The lid of a waste funnel has to latch, open with one hand at 30 N or less and stay open unaided. Measure from the funnel's axis and rim plane.

- Funnel: rim radius 80.8 mm. At the front a lug 7 mm wide reaches 83.2 mm radius; its catch slopes back to 82.6 at -8.6.
- Hinge: a 3 x 48 mm pin, 88 mm behind the axis at -3. A steel leaf 38 mm wide curls round it with 3.2 mm outside radius, then hangs down with its outer face 1.65 mm from the pin's axis, toward the funnel.
- An HDPE sealing ring must be carried underneath, with an inside radius of 72 mm and its top at +1.3. It reaches out to 78.6 mm in a sealing band at -5.4, which presses in the funnel's mouth of 78.3 mm radius.
- A grip inside the funnel rises to -0.7.

A 10 N push on the open lid's edge must do no harm. Solvent vapour; 5 to 60 °C; 6,000 a year.

I choose HDPE: it resists the vapour, springs enough for a latch and can be welded to the ring. The lid is injection moulded, with slides for the pin holes and the latch pocket.

The latch is part of the lid. A tab 22.5 mm wide hangs at the front, and the skirt is cut open behind it so that it can bend. Its pocket hooks the lug by 0.6 mm. The tab stands out 17 mm for a fingertip.

At the back, ears under a 48 mm hood hold the pin in 2.9 mm holes. A heel reaches 9 mm behind the pin and lands on the leaf at 110 degrees, so the lid leans back by its own weight. That short lever turns a 10 N push into about 215 N, so the ears brace the heel.

Underneath, a round wall of 72 mm radius takes the ring. The tab's slits and the heel's end lean 4 degrees, where the mould's halves shut on each other.

The part in CadQuery (millimetres):

```python
"""Lid. Its origin is on the funnel's axis at the skirt's edge, 5 mm below the funnel's rim plane; the front is at -Y."""

from math import atan, cos, radians, sin, tan
import cadquery as cq

FUNNEL_H = 90
MOUTH_R = 78.3
LID_Z, LID_R, LID_EDGE_H, LID_H, LID_T = 85, 84, 7.8, 10.3, 2
PAD_R, PAD_H, PAD_ANGLE = 85, 9.1, 11
TAB_W, TAB_DROP, TAB_REACH, TAB_T, THUMB_Y, THUMB_SIZE = 22.5, 5.6, 17, 1.8, -70, (10.5, 12)
HOOD_W, HOOD_R, PIN_Y = 48, 4.5, 88
PIN_Z = 2  # above the sealing band, so that the band swings away from the mouth
TAB_Y = 82.6
TAB_ROOT_Z = 5.8
TAB_SLIT = 0.5
CATCH = 0.6
CATCH_Z = -3.6
POCKET_H = 3.2
LUG_W = 7
RING_WALL_R, RING_DRAFT, LID_OPEN, RIM_PLAY, HEEL_L, HEEL_FACE = 72, 0.07, 110, 0.3, 9, 2
SHUT_OFF = 4  # degrees that the slits' edges and the heel's end lean, where the mould's halves shut on each other
RING_Z = 1
RING_H = 5.3
PIN_D = 3
LEAF_W = 38
LEAF_T = 1.52
CURL_R = 1.65
LEAF_PLAY = 0.3


def turned(section, r, z, corner):
    """A closed section in XZ revolved about Z, with its corner at (r, z) rounded."""
    vertex = section.vertices(cq.selectors.NearestToPointSelector((r, 0, z))).val()
    rounded = section.val().fillet2D(corner, [vertex])
    return cq.Workplane("XZ").add(rounded).toPending().revolve(360, (0, 0, 0), (0, 1, 0))


def dome(radius, edge, top, corner):
    """The lid's form: a shallow dome on a drafted skirt."""
    rim, rise = radius - 0.2, top - edge
    arc_r = (rim**2 + rise**2) / (2 * rise)
    half = atan(rise / rim)  # half of the arc's angle, which starts level at the top
    section = (
        cq.Workplane("XZ")
        .lineTo(radius, 0)
        .lineTo(rim, edge)
        .threePointArc((arc_r * sin(half), top - arc_r * (1 - cos(half))), (0, top))
        .close()
    )
    return turned(section, rim, edge, corner)


def heel_z(reach):
    """The height of the heel's face, so far behind the pin, at which it lies on the leaf when the lid is open."""
    past_upright = radians(LID_OPEN - 90)
    return reach * tan(past_upright) - CURL_R / cos(past_upright)


def heel_end(z):
    """A point on the heel's leaning end, so far above the pin."""
    return HEEL_L + (heel_z(HEEL_L) - z) * tan(radians(SHUT_OFF)), z


def hinge_room():
    """The room for the leaf's curl between the lid's ears, and under the heel."""
    face, curl = HEEL_L - HEEL_FACE, CURL_R + LEAF_T + LEAF_PLAY
    return (
        cq.Workplane("YZ", origin=(0, PIN_Y, PIN_Z))
        .circle(curl)
        .extrude(LEAF_W / 2 + LEAF_PLAY, both=True)
        .polyline([(-10, -PIN_Z), heel_end(-PIN_Z), (HEEL_L, heel_z(HEEL_L)), (face, heel_z(face)),
                   (0, heel_z(face)), (0, curl - 0.2), (-10, curl - 0.2)])
        .close()
        .extrude(LEAF_W / 2 + LEAF_PLAY, both=True)
    )


skirt, wall, ceiling = LID_R - LID_T, RING_WALL_R, RING_Z + RING_H
over_rim = FUNNEL_H + RIM_PLAY - LID_Z

pad_slope = tan(radians(PAD_ANGLE))
pad = (
    cq.Workplane("XY")
    .polyline([(-90 * pad_slope, -90), (90 * pad_slope, -90), (40 * pad_slope, -40), (-40 * pad_slope, -40)])
    .close()
    .extrude(PAD_H, taper=1.5)
    .intersect(cq.Workplane(obj=cq.Solid.makeCone(PAD_R, PAD_R - 0.25, PAD_H)))
    .edges()
    .filter(lambda e: e.Center().z > 1 and e.Center().y < -41)
    .fillet(2)
)

tab = (
    cq.Workplane("YZ")
    .polyline([(-TAB_Y - 0.6, -TAB_DROP), (-TAB_Y, 1 - TAB_DROP), (-TAB_Y, 0), (0.1 - TAB_Y, LID_EDGE_H), (0.3 - PAD_R, LID_EDGE_H),
               (-PAD_R - 0.1, LID_EDGE_H - 1), (-PAD_R - 0.3, TAB_T - TAB_DROP), (-PAD_R - TAB_REACH, TAB_T - TAB_DROP),
               (-PAD_R - TAB_REACH, -TAB_DROP)])
    .close()
    .extrude(TAB_W / 2, both=True)
    .edges("|Z and <Y")
    .fillet(8)
)
pocket = (  # for the funnel's lug
    cq.Workplane("YZ", origin=(0, -TAB_Y, CATCH_Z))
    .polyline([(0, 0), (0, POCKET_H), (-CATCH - 0.2, POCKET_H), (-CATCH - 0.2, CATCH + 0.2)])
    .close()
    .extrude(LUG_W / 2 + 0.5, both=True)
)
tab = tab.cut(pocket)

lid = dome(LID_R, LID_EDGE_H, LID_H, 2.5)
for k in range(6):
    lid = lid.union(pad.rotate((0, 0, 0), (0, 0, 1), 60 * k))

hood = (  # over the hinge; its ears carry the pin
    cq.Workplane("YZ")
    .polyline([(74, 0), (PIN_Y + HOOD_R + 0.1, 0), (PIN_Y + HOOD_R, LID_EDGE_H), (74, LID_EDGE_H)])
    .close()
    .extrude(HOOD_W / 2, both=True)
    .faces(">Z")
    .edges(">Y")
    .fillet(HOOD_R)
)
ears = cq.Workplane("YZ", origin=(0, PIN_Y, PIN_Z)).circle(HOOD_R - 0.3).extrude(HOOD_W / 2, both=True)
lid = lid.union(hood.union(ears))

heel = (  # stops the lid on the leaf, braced by the ears
    cq.Workplane("YZ", origin=(0, PIN_Y, PIN_Z))
    .polyline([(0, -PIN_Z), heel_end(-PIN_Z), heel_end(heel_z(HEEL_L) + 1.6), (1, LID_EDGE_H - PIN_Z - 0.2)])
    .close()
    .extrude(LEAF_W / 2 + 1.5, both=True)
)
between_ears = (
    cq.Workplane("XY", origin=(0, PIN_Y, -HOOD_R))
    .rect(LEAF_W + 2 * LEAF_PLAY, 3 * HOOD_R)
    .extrude(HOOD_R)
)
lid = lid.union(heel).cut(between_ears)

lean = TAB_ROOT_Z * tan(radians(SHUT_OFF))
slit = (  # the skirt is open behind the tab, so that it springs
    cq.Workplane("XY", origin=(0, -PAD_R, 0))
    .rect(TAB_W + 2 * TAB_SLIT + 2 * lean, 10 + 2 * lean)
    .extrude(TAB_ROOT_Z, taper=SHUT_OFF)
)
grip = (
    cq.Workplane("XY", origin=(0, -PAD_R - TAB_REACH / 2 + 0.5, -TAB_DROP))
    .slot2D(TAB_REACH, 1.2, 90)
    .extrude(-1.4)
)
lid = lid.cut(slit).union(tab).union(grip)

# Inside: a wall for the ring, and room for the hinge
ring_room = (
    cq.Workplane("XZ")
    .polyline([(wall - 0.3, 0), (skirt + 0.6, 0), (skirt - 0.1, 1.5), (skirt - 0.2, over_rim), (MOUTH_R + 0.7, over_rim),
               (MOUTH_R - 1.3, ceiling), (wall + RING_DRAFT, ceiling), (wall, RING_Z)])
    .close()
)
pin = cq.Workplane("YZ", origin=(0, PIN_Y, PIN_Z)).circle(PIN_D / 2 - 0.05).extrude(HOOD_W / 2, both=True)
lid = (
    lid.cut(turned(ring_room, skirt - 0.2, over_rim, 1.2))
    .cut(dome(wall - 1.2, ceiling, LID_H - LID_T, 0.6))
    .cut(hinge_room())
    .cut(pin)
)

for ridge in range(0, 12, 2):  # thumb mark
    groove = (
        cq.Workplane("XY", origin=(0, THUMB_Y, PAD_H))
        .ellipse(THUMB_SIZE[0] - 0.8 * ridge, THUMB_SIZE[1] - 0.8 * ridge)
        .ellipse(THUMB_SIZE[0] - 0.8 * (ridge + 1), THUMB_SIZE[1] - 0.8 * (ridge + 1))
        .extrude(-0.3)
    )
    lid = lid.cut(groove)

result = lid
```
